Pressing this part fires a spring-loaded locking pin; left alone, it holds the pin drawn back. The origin is on the pin's axis, z up.
- The pin is 6 mm, with a 7.5 mm collar: square in front, with a 30° ramp behind into a 6 mm groove 2.8 mm long. Its spring pushes with up to 8 N, and it can turn freely.
- The pin passes through this part and must keep it from falling out.
- Housing: an opening about 16.4 x 9.4 mm with round ends, its rim at z = 8; below it a guide slot 2.4 x 11.6 mm across the pin, widened to 12.6 mm from z = 0.7 down to clear a gate on the web's edge.
- Deck at z = -15.5. A return spring, 4.5 mm outside and 3.6 mm inside, stands on it, 9 mm long at rest.
- Travel 2.5 mm, pressed with a gloved finger.
- Wet and dusty, never greased.
- 12,000 a year.

The pin rolls, so the catch has to work at any angle. A web 2 mm thick surrounds the pin with an upright window. At rest its lower edge touches the 6 mm nose and stands 0.75 mm in front of the collar. A press of 0.95 mm drops it clear.

The window is 7.9 mm wide, and its lower edge is one arc, wider than the collar. A button let go too early then rides on the collar without wedging it. The same edge drops into the groove as a detent.

The web is 11.2 mm wide at the axis and leaves at least 1.5 mm beside the window; aslant, to the inner corners under the cap, it is 1.2 mm. Its foot sits on the spring, and a stem runs down inside the coil and meets the deck after 2.5 mm. The 16 x 9 mm cap stands 3.5 mm above the rim, so 1 mm is still proud when pressed. Acetal slides dry on steel and nylon; a side core moulds the window.

CAD program (build123d, mm):

```python
"""Release button. The origin lies on the pin's axis, in the middle of the web."""

import math
from build123d import *

GUIDE_DRAFT = 0.6  # moulded faces that guide or seat
PLAY = 0.2  # a side, between moulded pieces
AXIS_Z = 15.5
CHAMBER_FRONT = 5
NOSE_D = 6
COLLAR_D = 7.5
CATCH_DEPTH = (COLLAR_D - NOSE_D) / 2
PIN_PLAY = 0.2  # on the diameter
STROKE = 9
CATCH_X = CHAMBER_FRONT + STROKE  # the collar's front face when the pin is caught
BUTTON_X, BUTTON_LENGTH, BUTTON_WIDTH, BUTTON_TOP, BUTTON_R = 13, 16, 9, 11.5, 1.2
BUTTON_SKIRT, BUTTON_WALL, BUTTON_ROOF = 5, 1.6, 2.2
WEB_THICK, WEB_WIDTH, WEB_BOTTOM = 2, 11.2, -6.5
WEB_TAPER = 3  # the web is widest on the pin's axis, where its gate lies, and narrows toward the cap
WEB_SHOULDER = WEB_WIDTH - 2 * BUTTON_SKIRT * math.tan(math.radians(WEB_TAPER))
WEB_X = CATCH_X - WEB_THICK / 2
BUTTON_RELEASE, BUTTON_TRAVEL = CATCH_DEPTH + PIN_PLAY, 2.5
STEM_WIDTH = 2.8


def tan(degrees):
    return math.tan(math.radians(degrees))


def level(z):
    return Plane.XY.offset(z)


def edges_at(builder, z):
    return builder.edges().filter_by_position(Axis.Z, z - 0.01, z + 0.01).filter_by(Plane.XY)


def drafted(sketch, wide_z, narrow_z, angle):
    """A sketch at the height wide_z, extruded up or down to narrow_z with its draft."""
    with BuildPart() as prism:
        extrude(sketch, abs(narrow_z - wide_z), taper=angle)
    return Pos(0, 0, wide_z) * (prism.part if narrow_z > wide_z else prism.part.mirror(Plane.XY))


def oblong(length, width, radius=0, x=0):
    with BuildSketch() as outline:
        with Locations((x, 0)):
            Rectangle(length, width)
        if radius:
            fillet(outline.vertices(), radius)
    return outline.sketch


def pin_window():
    """Its lower edge bears on the pin and stops the collar's square front; a press, or the ramp on its back, lets the collar pass.
    That edge is one arc, wider than the collar, so a button that is let go early doesn't wedge the pin."""
    grow = 2 * BUTTON_LENGTH * tan(GUIDE_DRAFT)
    wide, spare = COLLAR_D + 2 * PIN_PLAY + grow, BUTTON_TRAVEL - BUTTON_RELEASE
    with BuildSketch() as window:
        with Locations((0, BUTTON_RELEASE + spare / 2)):
            SlotOverall(wide + spare, wide, rotation=90)
    return Plane.YZ.location * drafted(window.sketch, BUTTON_LENGTH, -BUTTON_LENGTH, GUIDE_DRAFT)


spread = 2 * BUTTON_SKIRT * tan(GUIDE_DRAFT)
root = WEB_THICK + spread
with BuildPart() as button:
    with BuildSketch(level(BUTTON_SKIRT)):
        with Locations((BUTTON_X - WEB_X, 0)):
            SlotOverall(BUTTON_LENGTH, BUTTON_WIDTH)
    extrude(amount=BUTTON_TOP - BUTTON_SKIRT, taper=GUIDE_DRAFT)
    fillet(edges_at(button, BUTTON_TOP), BUTTON_R)
    with BuildSketch(level(BUTTON_SKIRT)):
        with Locations((BUTTON_X - WEB_X, 0)):
            SlotOverall(BUTTON_LENGTH - 2 * BUTTON_WALL, BUTTON_WIDTH - 2 * BUTTON_WALL)
        Rectangle(root, WEB_WIDTH, mode=Mode.SUBTRACT)
    extrude(amount=BUTTON_TOP - BUTTON_ROOF - BUTTON_SKIRT, taper=GUIDE_DRAFT, mode=Mode.SUBTRACT)

    # Web, and the stem that guides the spring and stops on the deck
    add(drafted(oblong(root, WEB_WIDTH + spread), BUTTON_SKIRT, WEB_BOTTOM, GUIDE_DRAFT))
    with BuildSketch(Plane.YZ):
        Polygon((WEB_WIDTH / 2, 0), (WEB_WIDTH, BUTTON_SKIRT), (WEB_SHOULDER / 2, BUTTON_SKIRT), align=None)
        mirror(about=Plane.YZ)
    extrude(amount=root, both=True, mode=Mode.SUBTRACT)
    add(drafted(oblong(WEB_THICK - PLAY, STEM_WIDTH), WEB_BOTTOM, BUTTON_TRAVEL - AXIS_Z, GUIDE_DRAFT))
    add(pin_window(), mode=Mode.SUBTRACT)

result = button.part
```
